Background: an electrical cabinet stands partly on the front of an oil tank's cover. This piece lifts it and encloses the cables between the two. Sizes are from the tank's front face, its middle, and the cover's top.

- It stands on the flat steel cover. Cover bolts with 18 mm flanges lie 13 mm in front of the tank's face and 173 mm to each side, and must stay reachable.
- A top plate lies on it, with its underside at 199 mm.
- A removable hood, 320 mm wide, carries on from 67 mm back; cables and live studs go on under it.
- An insulating board, 288 mm wide, begins 40 mm back.
- Two lifting lugs, 6 mm thick, lie against the inside of its sides at 167 mm up, their eyes 91 mm back. Each may pull up with 1,000 N.
- The cabinet weighs 32 kg.
- Indoors, dripping water possible. 200 a year.

The room left by bolts and hood gives the outline: 320 mm wide, with its front on the tank's face. Bolt flanges then clear it by 4 mm all round. It is a U, closed at the front and sides and open behind, where cables pass on under the hood. The sides end 66 mm back, 1 mm short of the hood.

One S235 sheet, laser-cut and folded twice, makes it without a corner weld, so the front sheds drips with no seam.

Lifting decides the strength more than the cabinet does. With the eye 58 mm behind the middle of a side, 1,000 N bends that side with 58,000 N mm. A strip 66 × 3 mm then sees 27 MPa, plus 5 of plain pull. The lug's middle also lies 4.5 mm inside the sheet's, so the pull bends the strip sideways with 4,500 N mm, which adds 45 MPa. Together that is 77 MPa, a third of the sheet's yield of 235 MPa, even without help from the front.

The inside is 314 mm wide and clears the insulating board by 13 mm a side. The long cut edges are broken 0.3 mm for the paint.

The part in CadQuery (millimetres):

```python
"""Riser."""

import cadquery as cq

TANK_W = 320
RIM_Z = 575
GASKET_SET = 4
COVER_T = 4
DECK_Z = RIM_Z + GASKET_SET + COVER_T
STEP_Z = 785
RISER_D = 66
RISER_T = 3
EDGE_BREAK, SHORT_EDGE = 0.3, 10  # on the cut edges of the outer panels

deburred = True

x = TANK_W / 2
riser = (
    cq.Workplane("XY")
    .polyline([
        (-x, RISER_D),
        (-x, 0),
        (x, 0),
        (x, RISER_D),
        (x - RISER_T, RISER_D),
        (x - RISER_T, RISER_T),
        (-x + RISER_T, RISER_T),
        (-x + RISER_T, RISER_D),
    ])
    .close()
    .extrude(STEP_Z - RISER_T - DECK_Z)
)

# square bends, inside radius one thickness
riser = riser.edges("|Z").edges(">>Y[1]").fillet(RISER_T)
riser = riser.edges("|Z").edges("<Y").fillet(2 * RISER_T)

# Breaks the cut edges on both sides. Short ends are drawn square
if deburred:
    riser = (
        riser.faces("<Z or >Z or >Y")
        .edges()
        .filter(lambda edge: edge.Length() > SHORT_EDGE)
        .chamfer(EDGE_BREAK)
    )

result = riser
```
